The front bearing of a servo motor, a 6005 with an outer ring of 47, lies in a cast shield against a shoulder. Design what holds that ring from behind. Zero is the ring's rear face on the shaft axis. The shield's boss ends 0.15 mm ahead of that face, so the ring stands proud. Three M3 x 14 screws come through the shield from the front at radius 28.5, at 30, 150 and 270 degrees, and their tips end 3.1 behind zero. They need something to pull on. The shaft's 29 mm collar turns inside. Winding ends begin 6 mm behind zero, and 2.5 of that must stay free. The load is 98 N along the shaft, pushing the ring off its shoulder. Dry, about 90 °C. We make 50,000 a year, on presses up to 45 t.

A flat ring is enough. It is blanked from DC01 strip 3.04 thick, which gives the M3 threads six pitches and spares separate nuts, and it leaves almost 3 mm to the windings. Some 325 mm of cut edge at 300 N/mm² takes about 30 t, within the press.

The ring is 53 across with a 41 bore. It overlaps the bearing's outer ring by 3 mm all round and stays 6 mm clear of the turning collar. Three lugs of 4.5 radius carry the threads out to the screws, with fillets of 3 where they join. The shield's boss is short, so the screws press the plate onto the bearing and not onto the casting. The load is 33 N a screw, which is little. The threads are tapped in a jig after blanking, and the plate is zinc plated.

The model, in CadQuery:

```python
"""Bearing retainer. z = 0 is its rear face, toward the windings; its front face, at z = 3.04, bears on the ring at the brief's zero."""

import math
import cadquery as cq

FACE_SCREW_R = 28.5
RETAINER_SCREW_ANGLE = 30
FRONT_HOLE_D = 41
LUG_R = 4
RETAINER_T = 3.04
RETAINER_D = 53


def polar(radius, degrees):
    return radius * math.cos(math.radians(degrees)), radius * math.sin(math.radians(degrees))


def ring_of(radius, count, start=0):
    return [polar(radius, start + 360 * k / count) for k in range(count)]


def is_lug_corner(edge):
    c = edge.Center()
    return abs(math.hypot(c.x, c.y) - RETAINER_D / 2) < 0.01 and abs(c.y) > 1


screws = ring_of(FACE_SCREW_R, 3, RETAINER_SCREW_ANGLE)

lugs = cq.Workplane("XY").pushPoints(screws).circle(LUG_R + 0.5).extrude(RETAINER_T)

retainer = (
    cq.Workplane("XY")
    .circle(RETAINER_D / 2)
    .extrude(RETAINER_T)
    .union(lugs)
    .edges("|Z")
    .filter(is_lug_corner)
    .fillet(3)
)

bore = cq.Workplane("XY").circle(FRONT_HOLE_D / 2).extrude(RETAINER_T)
screw_holes = cq.Workplane("XY").pushPoints(screws).circle(3 / 2).extrude(RETAINER_T)

result = retainer.cut(bore).cut(screw_holes)
```
